Flat electric heaters warm the outside of an oven's chamber. If one lifts off the wall, it overheats there. This part keeps it pressed flat.

- The heater is 510 × 140 × 3 mm. Datum: its centre, x along its length.
- At one end a terminal block, 16 mm high, begins at x = 233.
- Two M6 studs stand on the wall at x ±110, placed within 1 mm. Nuts on spring washers, 14 mm across, press on the part.
- Stiffening ribs on the wall leave a bay 154 mm wide. Insulation begins 18 mm from the wall.
- On some heaters, up to two sensor tubes of 8 mm lie across the part, at x 0 or ±20, and must touch its flat.
- Heater temperature: up to 260 °C, for years.
- Yearly need: 3,600.

Two nuts must spread their force over half a metre, so stiffness matters more than strength. A flat 1.5 mm strip would bow between and beyond the studs. I fold a 12 mm rim up along both long edges, which makes the section about thirty times as stiff. On the 3 mm heater the rims end 15 mm from the wall, clear of the insulation.

The plate is 460 mm long, which stops 3 mm short of the terminal block, and 143 mm wide over the rims.

The sensor tubes have to cross the rims somewhere. With 120 mm of overhang beyond each stud, the bending moment at the middle is only about a sixth of that at the studs. So each rim is left out for 60 mm there. This has its price: the bare strip bends about five times as sharply there as the rimmed one does at the studs. Under an even load the ends lift about three times as far as with whole rims, though still only a tenth as far as on a flat strip.

The stud holes are 8 mm, for the studs' scatter. Stainless 304, laser cut and folded, needs no coating that could burn off.

CAD program (build123d, mm):

```python
"""Heater clamp. Its rims leave a gap midway between the studs, where the bending moment is small, for the sensor tubes. z = 0 is its face on the heater, 3 mm from the wall."""

from build123d import *

UP = (0, 0, 1)
BOTH = (-1, 1)
ON = (Align.CENTER, Align.CENTER, Align.MIN)


def row(pitch, count):
    """So many places at this pitch, evenly about 0."""
    return [pitch * (k - (count - 1) / 2) for k in range(count)]


LOOSE = {4: 5.5, 5: 6.6, 6: 8}  # where a weld places the thread
HEATER = (510, 140)
CLAMP_END = 25
CLAMP_GAP = 60
CLAMP_T = 1.5
CLAMP_RIM = 12
CLAMP_STUDS = 2
STUD_PITCH = 220


def folded(points, t, plane, radius=None):
    """The section of a folded sheet: the metal lies left of the line through the points; the inside radius is t unless given."""
    radius, near = radius or t, [Vector(p) for p in points]
    lefts = [Vector(a.Y - b.Y, b.X - a.X).normalized() for a, b in zip(near, near[1:])]
    corners = list(zip([lefts[0], *lefts], [*lefts, lefts[-1]]))
    far = [p + (a + b) * (t / (1 + a.dot(b))) for p, (a, b) in zip(near, corners)]
    with BuildSketch(plane) as sketch:
        Polygon(*near, *far[::-1], align=None)
        for p, q, (a, b) in list(zip(near, far, corners))[1:-1]:
            inside, outside = (q, p) if a.cross(b).Z > 0 else (p, q)
            fillet(sketch.vertices().sort_by_distance(inside)[0], radius)
            fillet(sketch.vertices().sort_by_distance(outside)[0], radius + t)
    return sketch.sketch


def edge_plane(x, y, out):
    """The plane across a sheet's edge at x, y: its x points outward, its y up."""
    return Plane((x, y, 0), x_dir=out, z_dir=Vector(out).cross(Vector(UP)))


def flange(x, y, out, length, height, t):
    """Folds up a flange from the flat's edge at x, y; its outer face lies 2 t further out."""
    extrude(folded([(-t, 0), (2 * t, 0), (2 * t, height)], t, edge_plane(x, y, out)), length / 2, both=True)


def heater_clamp(length, width, rims):
    """Presses a heater flat on its wall; rims are the middle and the length of each stretch of rim"""
    with BuildPart() as part:
        Box(length - 2 * CLAMP_END, width - 2 * CLAMP_T, CLAMP_T, align=ON)
        for s in BOTH:
            for x, stretch in rims:
                flange(x, s * (width / 2 - CLAMP_T), (0, s, 0), stretch, CLAMP_RIM, CLAMP_T)
        with GridLocations(STUD_PITCH, 0, CLAMP_STUDS, 1):
            Hole(LOOSE[6] / 2)
    return part.part


stretch = HEATER[0] / 2 - CLAMP_END - CLAMP_GAP / 2

result = heater_clamp(*HEATER, [(x, stretch) for x in row(stretch + CLAMP_GAP, 2)])
```
